The upper end of a 150 W xenon arc lamp needs a guide that holds off its striking voltage. Heights are from the top of the metal frame that carries the guide; other positions are from the lamp's axis.

- Lamp end: 12 mm thick, hot, and ending at 8 mm height, where its terminal nut sits. It grows lengthwise as it warms and must stay free to do so.
- A 20 kV pulse strikes the arc. Keep 25 mm between the lamp's end and any other metal in or below this part.
- Frame: earthed, with M3 threads 20 mm to either side and 46.5 mm forward.
- A plastic cap over the terminal is screwed on top with M3 screws, 18.5 mm to either side and 27 mm forward.
- The lamp house below has a round opening of 63 mm, its top at -1 mm. Cover most of it.
- 600 a year.

Heat and 20 kV at the same place call for a ceramic. At 600 a year a machinable grade, milled from plate, needs no tool or firing.

The part is a flat plate, 53 x 83 x 7.5 mm. The lamp passes through a 12.2 mm hole, so it is held to 0.1 mm sideways but slides as it grows. At 7.5 mm thick the plate ends 0.5 mm below the lamp's shoulder, so the terminal nut clamps on the lamp and never on the ceramic.

The plate reaches 53 mm forward to the frame's screws and 30 mm back over the lamp house. It roofs the opening but for strips up to 5 mm wide at the sides and a narrow one at the rear.

The cap's screws are the nearest metal in the plate. From the hole to their shanks there are √(18.5² + 27²) - 6.1 - 1.5 = 25 mm of ceramic. Their threads run through the full 7.5 mm, more than two diameters, as ceramic threads are weak. The upright corners are chamfered by 2.5 mm, because sharp ones chip.

The model, in CadQuery:

```python
"""Upper insulator."""

import cadquery as cq

CLEAR = {2: 2.4, 3: 3.4, 4: 4.5}
INSULATOR_T = 7.5
LAMP_GUIDE = 12.2
LUG_Y = -51
UPPER_SCREWS, CAP_SCREWS = ([(-x, y), (x, y)] for x, y in ((20, -46.5), (18.5, -27)))
CHIMNEY = 31

result = (
    cq.Workplane("XY")
    .moveTo(0, (LUG_Y - 2 + CHIMNEY - 1) / 2)
    .rect(53, CHIMNEY - 1 - (LUG_Y - 2))
    .extrude(INSULATOR_T)
    .edges("|Z")
    .chamfer(2.5)
    # the lamp's upper end is free to grow
    .cut(cq.Workplane("XY").circle(LAMP_GUIDE / 2).extrude(INSULATOR_T))
    .cut(cq.Workplane("XY").pushPoints(UPPER_SCREWS).circle(CLEAR[3] / 2).extrude(INSULATOR_T))
    .cut(cq.Workplane("XY").pushPoints(CAP_SCREWS).circle(3 / 2).extrude(INSULATOR_T))
)
```
